- The green key cap with which an operator starts a machine, pressed by a gloved finger through a thin clear membrane.
- Datum: the front face of the circuit board.
- Below: a tactile switch with a body 3.5 mm high and a square head of 3.8 mm, which runs from 4.3 to 7.3 mm. It needs 2.6 N and moves 0.25 mm.
- Around: a round opening of 21 mm in a sheet 1.5 mm thick, whose outer face is at 10 mm.
- Above: the membrane lies on that outer face and must not be pushed up at rest.
- 200 a year; no mould can be paid for.

A plain disc does this job: 20 mm across, which leaves 0.5 mm all round in the opening, and easy to hit with a glove. Its top is at 9.7 mm, 0.3 mm under the membrane, because the switch's height varies by about 0.2 mm and the print by about 0.1 mm: the highest cap just reaches the membrane. With a gap of only 0.05 mm, a cap could stand 0.25 mm too high, and the membrane would then hold the start key pressed. In return, the finger dips the membrane 0.3 mm before the key moves. Its underside is at 5.3 mm, 1.8 mm above the switch's body, far more than the stroke.

A square socket of 3.76 mm, 2 mm deep, presses on the 3.8 mm head. That light grip holds the cap during assembly and keeps it from turning; afterwards the membrane shuts it in. The print varies by more than these 0.04 mm, so a tight socket is scraped out a little and a loose one gets a dot of glue. Above the socket 2.4 mm of solid material remains.

With no mould, I print it in green resin, so the colour can't wear off. It is printed with its face on the plate, so that the socket lies open and needs no supports. The face takes on the plate's grain, so it is rubbed smooth on fine wet paper. A 0.5 mm chamfer round the top keeps a sharp edge off the membrane.

CAD program (build123d, mm):

```python
"""Start key."""

from functools import cache
from build123d import *

BOARD_DEPTH = 10
KEY_TOP = BOARD_DEPTH - 0.3  # the switch's height and the print can add as much
ROUND_KEY = 20
SWITCH_H = 7.3
SWITCH_HEAD = 3.8
HIGH = (Align.CENTER, Align.CENTER, Align.MAX)
KEY_LOW = SWITCH_H - 2
KEY_SOCKET = SWITCH_HEAD - 0.04


def key_cap(shape, draft=0):
    """Pressed on the square head of its switch, and shut in by the membrane."""
    with BuildPart() as cap:
        extrude(Pos(0, 0, KEY_LOW) * shape, KEY_TOP - KEY_LOW, taper=draft)
        chamfer(cap.faces().sort_by(Axis.Z)[-1].edges(), 0.5)
        with Locations((0, 0, SWITCH_H)):
            Box(KEY_SOCKET, KEY_SOCKET, SWITCH_H - KEY_LOW, align=HIGH, mode=Mode.SUBTRACT)
    return cap.part


@cache
def make_round_key():
    with BuildSketch() as shape:
        Circle(ROUND_KEY / 2)
    return key_cap(shape.sketch)


result = make_round_key()
```
